Each rear wheel of a small indoor tractor needs its own short axle, fixed to the wheel and turning at 22 rpm in a plastic housing. Distances run inward from the wheel's inner face.

The wheel's centre is 14 mm of wood in two layers. The inner layer has a 5 mm bore and three 2.4 mm pilot holes on a 14 mm circle. The outer one has a 3.2 mm centre hole.

The housing has a 7 mm bore from 3.5 to 27 mm. Then comes a window, open from below, up to a thrust wall at 30.5 mm. The axle must be held both ways, and no wood may rub.

Worst load: a hand pushes the rim inward with 50 N at 57.5 mm radius. It must not bend for good. Make 400 a year.

The push tilts the wheel with 50 × 57.5 = 2,875 N mm. A 6.9 mm journal has a section modulus of 32 mm³, so it sees about 90 MPa. Aluminium 6061-T6 yields at about 240, and it turns easily from bar.

A 24 mm flange, 2.5 mm thick, spreads the tilt on the wood and stays 1 mm clear of the housing. Three countersunk M3 screws pass through it into the pilot holes. The countersinks sit just beside the journal and are milled. A 4.8 mm spigot centres the wheel, and its M3 thread takes a screw that clamps both layers.

The journal reaches 30.3 mm in from the wheel, so its tip stops 0.2 mm short of the thrust wall. A groove 5 mm in diameter takes an E-clip in the window, which holds the axle against outward pull with another 0.2 mm of play.

The model, in build123d:

```python
"""Stub axle. z = 0 is the flange's face that bears on the inner disc; the journal points to -z."""

from build123d import *

SHEET = 7  # the plywood, set to each batch's measured thickness, 6.4 to 7.4: the housing's length and the journal's follow it
M3 = 3
M3_TAP_DRILL = 2.5
PUSH_FIT = 0.2
GAP = 42  # between the tractor's two plywood side plates, which hold the housing
WALL_IN = GAP / 2
WALL_OUT = WALL_IN + SHEET
FLANGE_H = 3
END_PLAY = 0.5
GEAR_Y = WALL_OUT + FLANGE_H + END_PLAY
HUB_SCREWS = 3
HUB_PCD = 14
AXLE_BORE, AXLE_PLAY, AXLE_END_PLAY = 7, 0.1, 0.2
STUB_D, STUB_FLANGE_D, STUB_FLANGE_H, STUB_CHAMFER = AXLE_BORE - AXLE_PLAY, 24, 2.5, 0.4
STUB_HOLE = 3.4
STUB_COUNTERSINK = 6.8
SPIGOT_BORE, SPIGOT_L, SPIGOT_THREAD_L, SPIGOT_DRILL_DEPTH = 5, 6, 8.5, 10  # the spigot centres the inner disc, and is tapped M3
SPIGOT_D = SPIGOT_BORE - PUSH_FIT
CLIP_GROOVE_D = 5
CLIP_GROOVE_W = 0.75
THRUST_WEB = 2
CLIP_WINDOW_L = 3.5
STUB_L = GEAR_Y - THRUST_WEB / 2 - AXLE_END_PLAY
CLIP_Y = THRUST_WEB / 2 + CLIP_WINDOW_L - AXLE_END_PLAY  # the clip's outer face
LOW = (Align.CENTER, Align.CENTER, Align.MIN)
HIGH = (Align.CENTER, Align.CENTER, Align.MAX)

with BuildPart() as part:
    Cylinder(STUB_D / 2, STUB_L, align=HIGH)
    Cylinder(SPIGOT_D / 2, SPIGOT_L, align=LOW)
    rims = part.edges().filter_by(GeomType.CIRCLE).sort_by(Axis.Z)
    chamfer([rims[0], rims[-1]], STUB_CHAMFER)
    Cylinder(STUB_FLANGE_D / 2, STUB_FLANGE_H, align=HIGH)
    with BuildSketch(Plane.XY.offset(CLIP_Y - GEAR_Y)):
        Circle(STUB_D)
        Circle(CLIP_GROOVE_D / 2, mode=Mode.SUBTRACT)
    extrude(amount=-CLIP_GROOVE_W, mode=Mode.SUBTRACT)
    with Locations((0, 0, SPIGOT_L)):
        Hole(M3 / 2, SPIGOT_THREAD_L)
        Hole(M3_TAP_DRILL / 2, SPIGOT_DRILL_DEPTH)
    with Locations(Plane.XY.offset(-STUB_FLANGE_H).reverse()), PolarLocations(HUB_PCD / 2, HUB_SCREWS):
        CounterSinkHole(STUB_HOLE / 2, STUB_COUNTERSINK / 2, STUB_FLANGE_H, counter_sink_angle=90)

result = part.part
```
